A small drone's battery is a drawer that slides in from the tail. This part closes the ABS case over its cells for good, and must also lock the drawer in the drone. Measure from the front middle of the case's rim, rearward and up.

- Case rim: 1 mm walls, 34.6 mm wide outside to 80.1 mm, then narrowing to 25 mm at 86.1 mm; corner radii 2 mm.
- The rear wall has a notch 21 mm wide and 2.4 mm deep. The front wall has one 13 mm wide for the contact socket, which ends 0.2 mm below the rim. The cells end at 74 mm, 2.7 mm below the rim.
- The drone's tunnel has its ceiling 1.25 mm above the rim and ends at 71 mm. Behind it is free height up to the tail wall, whose inner face leans 14° forward going up and is at 75.2 mm at the door's top edge. The door's top edge is also at 1.25 mm.
- A thumb on the last 5 mm releases the drawer.
- Hold the 77 g pack in a 25 g landing: 19 N.
- 60,000 a year.

The lid has to be a cover and a spring at once, so I mould it in ABS, which also welds to the case by ultrasound. The plate is 1 mm thick and follows the rim. Two ribs reach 1.1 mm into the case with 0.1 mm of play and line it up sideways for welding; the welding fixture must set it lengthwise. A flat plate would meet the rim over its whole 1 mm width, and ultrasound would melt it late and unevenly. So a bead runs under the plate along the middle of the rim, 0.3 mm high, 0.6 mm wide at its foot and 0.1 mm at its crest, and melts down in welding. I leave it out under the tongue and over the front notch, where it would reach 0.1 mm into the contact socket.

Two 1 mm slits free a tongue 20 mm wide and 1.3 mm thick, rooted 63.5 mm from the front. Its hook stands 0.9 mm high with its catch at 74.7 mm, so it overlaps the door's edge by 0.65 mm. Bending that far at the hook strains the root by 1.5 × 1.3 × 0.65 / 10.95² = 1.1%, which ABS takes repeatedly. A thumb near the end needs about 5 N. The notch in the case leaves the tongue room to dip.

At the hook's top the leaning wall is at 75.2 − 0.65 × tan 14° = 75.0 mm, so a catch at 75 mm would clear it by less than 0.1 mm. Moulding and welding can use that up, and the hook would then stay down and not lock. At 74.7 mm the catch clears the wall by 0.3 mm.

The wall's lean presses the hook down with up to 19 × tan 14° = 4.7 N, while freeing it by a push at the hook takes about 12 N. Whether the hook holds the full 19 N needs a test. Three ribs, 0.8 mm high, give the thumb grip.

The part in CadQuery (millimetres):

```python
"""Battery lid. Welded onto the case; its tongue latches behind the tail wall, and the thumb that pinches the grip presses it free. The front middle of the case's rim is at (0, -19.5, 35); y runs rearward and z up."""

import math
import cadquery as cq

BATTERY_X = 17.3
BATTERY_Y = (-19.5, 60.6)
BATTERY_Z = (14.3, 36)
BATTERY_WALL = 1
WELD_BEAD = (0.6, 0.3)  # width at the foot, and height
WELD_FLANK = 40  # degrees that the bead's flanks lean, which leaves a crest 0.1 wide
WELD_GAP = 7  # half the bead's gap over the contact socket
CELL_Y = -11.5
LATCH_X = 10
LATCH_ROOT_Y = 44
LATCH_THICK = 1.3
LATCH_BARB = (55.2, 0.9)  # the catch stays 0.3 clear of the leaning tail wall
GRIP_X = 12.5
GRIP_END = 66.6
GRIP_RIBS = (1, 3, 5)


def block(x, y, z):
    return (
        cq.Workplane("XY")
        .box(x[1] - x[0], y[1] - y[0], z[1] - z[0], centered=False)
        .translate((x[0], y[0], z[0]))
    )


def battery_plan(inset=0):
    """The rounded outline of the battery case, its sides moved inward by inset."""
    turn = math.atan2(BATTERY_X - GRIP_X, GRIP_END - BATTERY_Y[1])
    half = [
        (BATTERY_X - inset, BATTERY_Y[0] + inset),
        (BATTERY_X - inset, BATTERY_Y[1] - inset * math.tan(turn / 2)),
        (GRIP_X - inset * math.tan(math.pi / 4 - turn / 2), GRIP_END - inset),
    ]
    points = [*half, *((-x, y) for x, y in reversed(half))]
    return cq.Sketch().polygon([*points, points[0]]).vertices().fillet(2 - inset)


def weld_bead(under):
    """The bead that ultrasound melts, along the middle of the case's rim."""
    width, height = WELD_BEAD
    outside, inside = (BATTERY_WALL - width) / 2, (BATTERY_WALL + width) / 2
    lean = height * math.tan(math.radians(WELD_FLANK))
    down = cq.Location(cq.Vector(0, 0, -height))
    rim = cq.Workplane("XY", origin=(0, 0, under))
    outer = rim.placeSketch(battery_plan(outside), battery_plan(outside + lean).moved(down)).loft(ruled=True)
    rim = cq.Workplane("XY", origin=(0, 0, under))
    inner = rim.placeSketch(battery_plan(inside), battery_plan(inside - lean).moved(down)).loft(ruled=True)
    return outer.cut(inner)


top, (catch, barb), end = BATTERY_Z[1], LATCH_BARB, GRIP_END
under = top - BATTERY_WALL

lid = cq.Workplane("XY", origin=(0, 0, under)).placeSketch(battery_plan()).extrude(BATTERY_WALL)

# The welding bead, with gaps over the contact socket and under the tongue
lid = (
    lid.union(weld_bead(under))
    .cut(block((-WELD_GAP, WELD_GAP), (BATTERY_Y[0] - 1, BATTERY_Y[0] + 2), (under - 1, under)))
    .cut(block((-LATCH_X - 1, LATCH_X + 1), (LATCH_ROOT_Y, end + 1), (under - 1, under)))
)

rail = block((BATTERY_X - 2.05, BATTERY_X - 1.1), (CELL_Y + 2, BATTERY_Y[1] - 4), (top - 2.1, top - 0.5))
lid = lid.union(rail).union(rail.mirror("YZ"))

tongue = block((-LATCH_X, LATCH_X), (LATCH_ROOT_Y - 3, end), (top - LATCH_THICK, top))
slit = block((LATCH_X, LATCH_X + 1), (LATCH_ROOT_Y, end + 1), (top - 3, top + 1))
lid = lid.union(tongue).cut(slit).cut(slit.mirror("YZ"))

latch = (
    cq.Workplane("YZ")
    .polyline([(catch - 3, top), (catch - 0.5, top + barb), (catch, top + barb), (catch, top)])
    .close()
    .extrude(LATCH_X - 1, both=True)
)
grip_ribs = (
    cq.Workplane("XY", origin=(0, 0, top))
    .pushPoints([(0, GRIP_END - back) for back in GRIP_RIBS])
    .placeSketch(cq.Sketch().rect(2 * LATCH_X - 2, 1.2).vertices().fillet(0.5))
    .extrude(0.8, taper=10)
)
lid = lid.union(latch).union(grip_ribs)

result = lid
```
